The tyre of a drive wheel, 210 × 75 mm, is bonded to this piece, which a mechanic must be able to pull off over a 130 mm motor with hand tools. The motor's leads rise from its far end, across the rim's way, to the vehicle's controller. From mid-tread, motor side negative, it sits on an iron hub 158.05 mm across from −25 to 17, against a flange 179.9 mm across that runs to 24; a ring gear of 179.6 mm follows to 37.7, and twelve M6 × 65 screws on R85, every 30° from 0°, reach 11 mm into it from the motor side. The rim carries 4,415 N and up to 173 Nm, should be light, and is made 1,500 times a year.

Everything here is round, so I turn the rim from thick 6061 tube; iron would add about 1.7 kg. The outside is 186 mm, which leaves 12 mm of tyre.

The 158 mm bore is 0.05 mm tight on the hub for centring and clears the motor by 14 mm a side. The leads do not clear it: with the power off, they are disconnected at the controller and folded back, to pass through the bore. Its seat and the 180 mm recess for flange and ring gear are cut in one chucking. The gear has 0.4 mm of play there, so the rim does not force it off centre.

The screw heads sit in counterbores at −30, inside the tyre's width, and clamp 47 mm of rim against the flange. That grip carries the load when warmth loosens the fit.

A tight rim will not come off by hand. Midway between screws, at 15, 135 and 255°, are three M6 threads. Screws turned into them press on the hub's flange and push the rim off evenly. These must be M6 × 100, threaded to the head: it takes 47 mm to reach the flange and 42 mm more to clear the seat. The M6 × 65 screws that were taken out will not do, as only their last 24 mm is threaded.

The model, in FreeCAD:

```python
"""Rim. Tight on the hub. With its twelve screws out, it is jacked off over the motor"""

import math
import FreeCAD as App
import Part
from FreeCAD import Vector

CLEARANCE = {3: 3.2, 4: 4.5, 5: 5.5, 6: 6.6, 8: 9}
TYRE_WIDTH = 75
TREAD = TYRE_WIDTH / 2
RIM_D, RIM_MOUTH_D = 186, 174
WHEEL_HUB_D = 158
WHEEL_FLANGE_AT = 17
RING_SPIGOT_D = 180
RING_SCREW_R, RING_SCREWS, RING_SCREW_SEAT, RING_COUNTERBORE = 85, 12, -30, 11
JACK_ANGLES, JACK_TAP_D, JACK_TAP_DEPTH = (15, 135, 255), 6, 14  # screws in these threads push the rim off the hub


def polar(radius, angle):
    return radius * math.cos(math.radians(angle)), radius * math.sin(math.radians(angle))


RING_HOLES = [polar(RING_SCREW_R, k * 360 / RING_SCREWS) for k in range(RING_SCREWS)]
JACK_HOLES = [polar(RING_SCREW_R, a) for a in JACK_ANGLES]


def chamfered(profile):
    """The profile's points on the XZ plane, with each chamfer worked out."""
    spots, points = [Vector(p[0] / 2, 0, p[1]) for p in profile], []
    for k, (spot, given) in enumerate(zip(spots, profile)):
        sides = (spots[k - 1], spots[(k + 1) % len(spots)])
        points += [spot + (side - spot).normalize() * given[2] for side in sides] if len(given) > 2 else [spot]
    return points


def half_section(profile):
    points = chamfered(profile)
    return Part.Face(Part.makePolygon(points + points[:1]))


def holes(places, d, station, depth):
    """Cylinders that go up from that station."""
    return [Part.makeCylinder(d / 2, depth, Vector(x, y, station)) for x, y in places]


RIM_OUTSIDE = [(RIM_D, -TREAD), (RIM_D, TREAD)]
RIM_INSIDE = [(RIM_MOUTH_D, -TREAD, 1), (RIM_MOUTH_D, RING_SCREW_SEAT), (WHEEL_HUB_D, RING_SCREW_SEAT, 0.5), (WHEEL_HUB_D, WHEEL_FLANGE_AT, 1),
              (RING_SPIGOT_D, WHEEL_FLANGE_AT), (RING_SPIGOT_D, TREAD, 0.5)]
JACK_WAY = WHEEL_FLANGE_AT - RING_SCREW_SEAT - JACK_TAP_DEPTH + 2

rim = half_section(RIM_OUTSIDE + RIM_INSIDE[::-1]).revolve(Vector(0, 0, 0), Vector(0, 0, 1), 360)
rim = rim.cut(holes(RING_HOLES + JACK_HOLES, RING_COUNTERBORE, -TREAD, TREAD + RING_SCREW_SEAT))
rim = rim.cut(holes(RING_HOLES, CLEARANCE[6], -TREAD, TYRE_WIDTH))
rim = rim.cut(holes(JACK_HOLES, JACK_TAP_D, -TREAD, TYRE_WIDTH))
rim = rim.cut(holes(JACK_HOLES, CLEARANCE[6], WHEEL_FLANGE_AT - JACK_WAY, JACK_WAY))

result = rim.removeSplitter()
Part.show(result)
```
